Inside a robot joint, this shaft links the motor's magnets to a reducer and a brake. The datum is the front bearing's face toward the reducer; distances run toward the brake.

- Ball bearings, 35 × 47 × 7 mm, at 0 to 7 and 45.5 to 52.5 mm. The front one takes about 200 N of thrust both ways; the reducer's hub presses on its front face.
- Magnet ring: 38.06 mm bore, from 14 to 40.5 mm, bonded on. It needs a stop at 14 mm.
- Reducer hub from −14 to 0 mm; brake and encoder hubs from 55.5 to 71.5 mm. All have 35.04 mm bores with one flat, 16.74 mm from the axis, and are bonded on. The reducer hub's flat ends at −1.5 mm; from there to 0 its bore is round.
- A cable tube, 25 mm outside, runs through the middle and turns independently.
- 2,000 rpm; torque up to 4.1 N m.
- 300 a year.

Everything sits on one axis around a hole, so the shaft is turned from C45 steel tube, and the bearing seats are ground.

The 27 mm bore leaves 1 mm all round the cable tube. The wall under the bearings is then 4 mm, and 3.2 mm at the flats, ample for 4.1 N m.

The middle steps up to 38 mm. That forms the shoulders for both bearings and the seat for the magnets. A 1.5 mm shoulder bears on the inner rings only. The front bearing is held between its shoulder and the reducer's bonded hub, so it can take thrust both ways. A 41 mm collar from 8 to 14 mm is the magnets' stop; they slide on from the brake's end.

One flat, 0.8 mm deep, is milled at each end. It keys the hubs without a loose key, for which the wall would be too thin. Chamfers of 0.5 mm lead the bearings on.

CAD program (build123d, mm):

```python
"""Rotor shaft 32. The front bearing's face toward the reducer, the brief's datum, is at z = 44; z runs toward the brake."""

import math
from types import SimpleNamespace as Sizes
from build123d import *

SLIP = 0.04
LEAD_IN = 0.5
SHOULDER_SOCKET = Sizes(bore=118, play=0.1, seat=130, band=136, depth=18, screw=6, length=16, count=8, rim=12)
UPPER_SOCKET = Sizes(bore=94, play=SLIP, seat=104, band=108, depth=16, screw=5, length=16, count=6, rim=11)
ELBOW_SOCKET = Sizes(bore=98, play=SLIP, seat=108, band=112, depth=14, screw=5, length=16, count=6, rim=11)
WRIST_SOCKET = Sizes(bore=67, play=SLIP, seat=75, band=78, depth=10, screw=3, length=10, count=8, rim=7)
XT60 = Sizes(name="XT60", length=13, height=4.2, pitch=7.2, d=3.8)  # 30 A, 60 A peak, on 4 mm2
XT30 = Sizes(name="XT30", length=8, height=2.6, pitch=5, d=2.2)  # 15 A, on 1 mm2
LARGE = Sizes(size=32, barrel=134, cross=74, port=95, port_d=132, blend=8, top=147, edge=10, seam=(124, 141), cap_wall=2.5,
              socket=SHOULDER_SOCKET, output=SHOULDER_SOCKET, pillar_r=52, pillar_angles=(22, 112, 202, 292),
              # the inside of the shoulder modules
              reducer=124, race=98, race_width=22, flange=34, pilot=100, reducer_length=42, pitch=82, teeth=11, bolt=5, bolt_length=40, bolt_circle=113, bolts=16,
              out_pilot=44, out_bolt=8, out_length=20, out_circle=70, out_bolts=8, web=10, stator=94, stator_bore=58, winding=5, bulkhead=91,
              bearing=(35, 47, "6807"), shaft_bore=27, tube=(25, 22), guide=(32, "6705"), brake=74, pillars=(16, 6, 12), room=124, window=24, lead_hole=8, lead_angle=157, board=116,
              plugs=(XT60, XT60), side=-1, motor_socket=(48, 0), encoder_socket=25.5, lane=5.5)
MEDIUM = Sizes(size=25, barrel=112, cross=58, port=76, port_d=108, blend=3, top=120, edge=9, seam=(93, 113), cap_wall=2.5,
               socket=UPPER_SOCKET, output=ELBOW_SOCKET, pillar_r=42, pillar_angles=(90, 210, 330),
               # the inside of the elbow module
               reducer=102, race=80, race_width=17, flange=27, pilot=82, reducer_length=33, pitch=64, teeth=9, bolt=4, bolt_length=30, bolt_circle=93, bolts=12,
               out_pilot=38, out_bolt=6, out_length=16, out_circle=58, out_bolts=8, web=8, stator=76, stator_bore=46, winding=4, bulkhead=70,
               bearing=(30, 42, "6806"), shaft_bore=23, tube=(20, 18), guide=(27, "6704"), brake=60, pillars=(14, 6, 8), room=102, window=20, lead_hole=6, lead_angle=150, board=95,
               plugs=(XT60, XT30), side=1, motor_socket=(37.5, 0), encoder_socket=24, lane=4.75)
SMALL = Sizes(size=17, barrel=80, cross=52, port=51, port_d=78, blend=0, top=106, edge=13, seam=(68, 92), cap_wall=2,
              socket=WRIST_SOCKET, output=WRIST_SOCKET, pillar_r=26, pillar_angles=(90, 210, 330),
              # the inside of the wrist modules
              reducer=71, race=54, race_width=13, flange=20, pilot=57, reducer_length=25, pitch=44, teeth=7, bolt=3, bolt_length=22, bolt_circle=64, bolts=12,
              out_pilot=26, out_bolt=4, out_length=12, out_circle=39, out_bolts=6, web=6, stator=52, stator_bore=33, winding=3, bulkhead=56,
              bearing=(20, 32, "6804"), shaft_bore=16, tube=(15, 13), guide=(21, "6702"), brake=42, pillars=(12, 6, 10), room=72, window=16, lead_hole=4, lead_angle=150, board=66,
              plugs=(XT30, XT30), side=1, motor_socket=(25.6, 5), encoder_socket=20, lane=3)
BEARING_WIDTH = 7
BULKHEAD = 9
BRAKE_EAR = 3
BOARD = 1.6
SHAFT_FLAT = 0.8
REAR_SEAT, WAVE_WASHER = 7.5, 2  # the rear bearing's seat, and the preload washer in it as fitted (3 free)
GUIDE = Sizes(width=4, lip=0.6, wall=1, gap=0.5)  # the ball bearing that centres the encoder's reader on the cable tube, and the hub round it
for j in (LARGE, MEDIUM, SMALL):  # the stack's heights follow from the sizes above
    j.front_bearing = j.reducer_length + 2
    j.stack = (j.reducer_length + 11 + j.winding, j.bulkhead - 1.5 - j.winding)
    j.rear_bearing = j.bulkhead + REAR_SEAT - WAVE_WASHER - BEARING_WIDTH
    j.floor = j.bulkhead + BULKHEAD
    j.reader = j.floor + BRAKE_EAR + j.pillars[0]
    j.board_z = j.reader + BOARD + j.pillars[1]
    j.boss = j.board_z + BOARD + j.pillars[2]
    j.guide_hub = j.reader + BOARD - GUIDE.width - GUIDE.lip
    j.plate_boss = j.bearing[1] + 6
    j.bolt_seat = j.bolt + 0.5
    j.lead_r = j.stator / 2 - 1 - j.lead_hole / 2
    j.riser = (j.stator / 2 + 4 + j.room / 2) / 2  # where the cables climb from the port to the board
    j.slant = math.degrees(math.atan((j.seam[1] - j.seam[0]) / j.barrel))
    j.bolt_depth = j.bolt_length + j.bolt_seat - j.flange + 1.5


def outline(profile):
    """A turned profile's corners as (diameter, z, radius of the arc that leads there), with its chamfers worked in.
    A corner is (diameter, z), (diameter, z, chamfer) or (diameter, z, chamfer, radius)."""
    points = []
    for k, (d, z, *more) in enumerate(profile):
        if more and more[0]:
            for other in (profile[k - 1], profile[(k + 1) % len(profile)]):
                run = math.hypot((other[0] - d) / 2, other[1] - z)
                points.append((d + (other[0] - d) * more[0] / run, z + (other[1] - z) * more[0] / run, 0))
        else:
            points.append((d, z, more[1] if len(more) > 1 else 0))
    return points


def section(profile):
    """The half section of a turned piece, on the XZ plane."""
    points = outline(profile)
    with BuildSketch(Plane.XZ) as half:
        with BuildLine():
            for (d0, z0, _), (d1, z1, radius) in zip(points, points[1:] + points[:1]):
                if radius:
                    RadiusArc((d0 / 2, z0), (d1 / 2, z1), radius)
                else:
                    Line((d0 / 2, z0), (d1 / 2, z1))
        make_face()
    return half.sketch


def shaft_ends(j):
    return j.reducer_length - j.teeth - 1, j.guide_hub - GUIDE.gap


def rotor_shaft_profile(j):
    d, (z0, z1), shoulder = j.bearing[0], shaft_ends(j), j.front_bearing + BEARING_WIDTH
    return [(j.shaft_bore, z0, 0.3), (d, z0, LEAD_IN), (d, shoulder), (d + 3, shoulder), (d + 3, shoulder + 1), (d + 6, shoulder + 1), (d + 6, j.stack[0]), (d + 3, j.stack[0]),
            (d + 3, j.rear_bearing, 0.3), (d, j.rear_bearing), (d, z1, LEAD_IN), (j.shaft_bore, z1, 0.3)]


def shaft_flats(j):
    """The flats that key wave generator and brake disc: from z, to z."""
    return [(shaft_ends(j)[0], j.reducer_length + 0.5), (j.floor - 0.5, shaft_ends(j)[1])]


j = LARGE

with BuildPart() as shaft:
    revolve(section(rotor_shaft_profile(j)), Axis.Z)
    for z0, z1 in shaft_flats(j):
        with Locations((j.bearing[0] / 2 - SHAFT_FLAT, 0, z0)):
            Box(2, j.bearing[0], z1 - z0, align=(Align.MIN, Align.CENTER, Align.MIN), mode=Mode.SUBTRACT)

result = shaft.part
```
